The end of a hot cutting wire hooks onto this part, which sits on a small moving carriage.

- Carriage plate: acrylic, 65 × 65 mm and 6 mm thick, with a flat face. Two 3.2 mm holes lie on its horizontal centreline, 26 mm to each side of the middle. Screws come through from the back.
- Wire: it ends in an eye, 6.5 mm inside, of 1 mm wire. The eye must hang 36 to 39 mm from the plate's middle, beyond the plate's edge, and must not slip off either way while the wire is taut.
- Load at the eye: 20 N straight away from the plate's face, and 5 N downward.
- The wire is hot and live at 24 V. The part may touch nothing but the plate and its own screws.
- Room: at most 10 mm from the plate's face, because a lead screw's nut lies beyond. The nut's acrylic shelf, 40 mm wide and centred on the plate, stands out from the face 4.5 mm above the centreline.
- 50 a year.

An eye 6.5 mm inside slips over a 6 mm round bar, so the part is a 6 mm pin, 70 mm long. It is turned from stainless 303, which machines easily and doesn't rust at the hot eye.

Near the tip a groove 1.5 mm wide with a 4.6 mm root holds the 1 mm wire, and a 2 mm land keeps the taut wire's eye on. With the tip 40 mm from the plate's middle, the groove lies at 36.5 to 38 mm.

A flat 0.8 mm deep and 63 mm long beds the pin on the plate and stops it rolling. It stands 5.2 mm off the face, and its top stays 1.5 mm below the nut's shelf. Two M3 threads through the flat, 52 mm apart, meet the plate's holes, so no screw head lies on the wire's side.

The pull bends the pin most at the nearer thread: 20 × (37.25 − 26) = 225 N mm. With about 5.8 mm³ of section modulus left beside the hole, that is 39 MPa, far below the steel's yield.

The model, in FreeCAD:

```python
"""Tool pin, upright on its inner end with the tip up. The plate's middle is at z = 30, and its face at x = 2.2."""

import FreeCAD as App
import Part
from FreeCAD import Vector

LEAD_IN = 0.3
PIN = (6, 70)
PIN_REACH = 40  # from the plate's middle to the tip
PIN_FLAT = (0.8, 63)
PIN_SCREWS = 52
PIN_GROOVE = (4.6, 1.5, 2)  # root, width, land at the tip: takes the wire's eye
PIN_HOLES = [PIN[1] - PIN_REACH + side * PIN_SCREWS / 2 for side in (-1, 1)]


def ring(bore, outside, height):
    return Part.makeCylinder(outside / 2, height).cut(Part.makeCylinder(bore / 2, height))


diameter, length = PIN
root, width, land = PIN_GROOVE
pin = Part.makeCylinder(diameter / 2, length)
pin = pin.makeChamfer(LEAD_IN, [e for e in pin.Edges if isinstance(e.Curve, Part.Circle)])
pin = pin.cut(ring(root, diameter + 1, width).translated(Vector(0, 0, length - land - width)))
pin = pin.cut(Part.makeBox(diameter, diameter, PIN_FLAT[1],
                           Vector(diameter / 2 - PIN_FLAT[0], -diameter / 2, 0)))
for z in PIN_HOLES:
    pin = pin.cut(Part.makeCylinder(3 / 2, 2 * diameter, Vector(-diameter, 0, z), Vector(1, 0, 0)))  # M3

result = pin.removeSplitter()
Part.show(result)
```
